This piece carries the tow hook of a bungee-launched aircraft and stiffens the battery floor above it. Datum: x to the right from the middle line, y forward from the tail, z up.

It stands upright beside the middle line, at x 1 to 4, from a bulkhead's front face at y 338 to at most y 530. The floor's underside is at z −29. The belly's inside lies at about z −65.5, −64.5, −60.5, −52.5 and −37.5 at y 338, 385, 432, 479 and 526. The bulkhead has a slot 3.2 wide and 16.2 high at x 2.5, z −47. Two battery straps, 20 mm wide, pass under the floor at y 385 and 480.

The hook is a 2 mm plate on the middle line, against the piece's left side, on M4 screws at y 372 and 402, z −47. Its ring pulls forward with 200 N at z −70. Both floor and belly can be bonded to, but the belly has a slot for the hook, 4 mm wide (x −2 to 2) from y 360 to 414. Quantity: 120 a year.

The hook's pull sits 23 mm below its screws. Each screw takes 100 N forward and 200 × 23 / 30 = 153 N up or down, together 183 N. On a 4 mm screw in 3 mm plywood that is 15 MPa of bearing, which the wood stands, and washers can spread the clamping.

I laser-cut it from 3 mm plywood, since the lower edge is a curve that follows the belly. That edge is bonded along its whole length, though beside the hook's slot only 2 of its 3 mm lie on the belly, so the pull spreads into the shell and doesn't hang on the bulkhead alone. The curve lies up to 0.2 mm deeper inside at its lowest point, to leave room for paste.

A tab 16 mm high enters the bulkhead and sets the height. Two notches, 22 mm long and 2 mm deep, let the straps through under the floor. A 40 × 14 mm slot ahead of the hook saves weight where little load passes.

The part in build123d (millimetres):

```python
"""Keel, drawn flat: x here is the brief's y, y is its z, and the thickness runs along z from the hook's side, 0, which is the brief's x 1."""

from math import exp, hypot, radians, sqrt, tan
from build123d import *

ROOT_X = 125
ROOT_LE, LE_SWEEP = 445, 30
HINGE_HALF = 5.5  # half the wing's depth along the hinge line
ROOT_CROWN = 82
INCIDENCE, FLAT_FROM = 2, 0.3  # degrees; behind 30% of the chord the wing's underside is one plane
POD_SKIN = 0.95
BOND, PASTE = 0.19, 0.2  # glue line under a skin, and how much thicker it is under a summit
NOSE_Y, TAIL_Y, TAIL_ROUND = 565, 5, 36
POD_CROWN = {1: (118, 14), -1: (152, 12)}  # top and belly: amplitude, and slope at the tail
TAIL_HALF, CORNER_HALF, TAIL_SWELL = 25, 9, 33  # half depth of the blunt tail, middle and corners; width of the swell over the motor
ELEVON_CHORD = 55
EDGE_TOP = 2.0
PLY = 3
FRONT_BULKHEAD_Y = 335
FLOOR_Z = -29
TAB = 16
KEEL_X = 1
KEEL_TAB_Z = -47
HOOK_BOLTS = ((372, -47), (402, -47))
STRAP_Y = (385, 480)
STRAP_WIDTH = 20


def tand(angle):
    return tan(radians(angle))


REFLEX = (HINGE_HALF - EDGE_TOP) / ELEVON_CHORD  # slope of the elevon's top


def tail_y(x):
    return TAIL_Y + hypot(x, TAIL_ROUND) - TAIL_ROUND


def tail_half(x):
    return CORNER_HALF + (TAIL_HALF - CORNER_HALF) * exp(-((x / TAIL_SWELL) ** 2))


def crown(s, chord, amplitude, end, slope):
    """Height of a round-nosed section at the share s of its chord; it ends at that height and slope."""
    return sqrt(s) * (1 - s) * (amplitude * (1 - s) + (slope * chord + end) * s) + end * s


def sole(s, chord):
    """Depth of the wing's underside: a round nose, then a plane."""
    return (HINGE_HALF + (1 - s) * chord * tand(INCIDENCE)) * sqrt(1 - max(1 - s / FLAT_FROM, 0) ** 3)


def pod(x, t, side):
    """A point of the pod's top (side 1) or belly (-1), a dome that blends into the wing's root section; t runs from the nose, 0, to the blunt tail, 1."""
    s, q = t * t, (x / ROOT_X) ** 2
    dome = (1 - q) ** 2 * (1 + 1.5 * q + 1.5 * q * q)
    sweep = ROOT_X * tand(LE_SWEEP) / 2
    nose = ROOT_LE + sweep * (1 - q) + (NOSE_Y - ROOT_LE - sweep) * dome
    chord, root_chord = nose - tail_y(x), ROOT_LE - tail_y(ROOT_X)
    amplitude, slope = POD_CROWN[side]
    root = crown(s, root_chord, ROOT_CROWN, HINGE_HALF, REFLEX) if side > 0 else sole(s, root_chord)
    middle = crown(s, chord, amplitude, TAIL_HALF, tand(slope))
    blunt = (tail_half(x) - HINGE_HALF - (TAIL_HALF - HINGE_HALF) * dome) * s**4
    return Vector(x, nose - s * chord, side * (root + (middle - root) * dome + blunt))


def inside(surface, x, t, side, depth):
    """The point of the section at x that lies depth under the surface."""
    point = surface(x, t, side)
    along = (surface(x, t + 1e-5, side) - point).normalized()
    normal = along.cross(surface(x + 0.01, t, side) - point).normalized() * side
    flat = Vector(0, normal.Y, normal.Z if t else 0)
    return point - flat * (depth / flat.length**2)


def height(surface, x, y, side, depth=0):
    """z of the surface, or of a layer depth under it, over a point of the plan."""
    low, high = 0.0, 1.0
    for _ in range(22):
        t = (low + high) / 2
        low, high = (t, high) if inside(surface, x, t, side, depth).Y > y else (low, t)
    return inside(surface, x, t, side, depth).Z


POD_INNER = POD_SKIN + BOND


def eased(steps, heights):
    """Points along a skin's inside, with more room for paste under its summit."""
    summit = max(map(abs, heights))
    return [(at, z * (1 - PASTE / summit * (z / summit) ** 12)) for at, z in zip(steps, heights)]


rear, front = FRONT_BULKHEAD_Y + PLY, 526
steps = [rear + (front - rear) * k / 8 for k in range(9)]
belly = eased(steps, [height(pod, KEEL_X + PLY, y, -1, POD_INNER) for y in steps])
with BuildPart() as keel:
    with BuildSketch():
        with BuildLine():
            Spline(*belly)
            Polyline(belly[-1], (front, FLOOR_Z), (rear, FLOOR_Z), belly[0])
        make_face()
        with Locations((rear, KEEL_TAB_Z)):
            Rectangle(2 * PLY, TAB)
        with Locations(*[(y, FLOOR_Z) for y in STRAP_Y]):
            Rectangle(STRAP_WIDTH + 2, 4, mode=Mode.SUBTRACT)
        with Locations(*HOOK_BOLTS):
            Circle(2.25, mode=Mode.SUBTRACT)
        with Locations((445, -44)):
            SlotOverall(40, 14, mode=Mode.SUBTRACT)
    extrude(amount=PLY)

result = keel.part
```
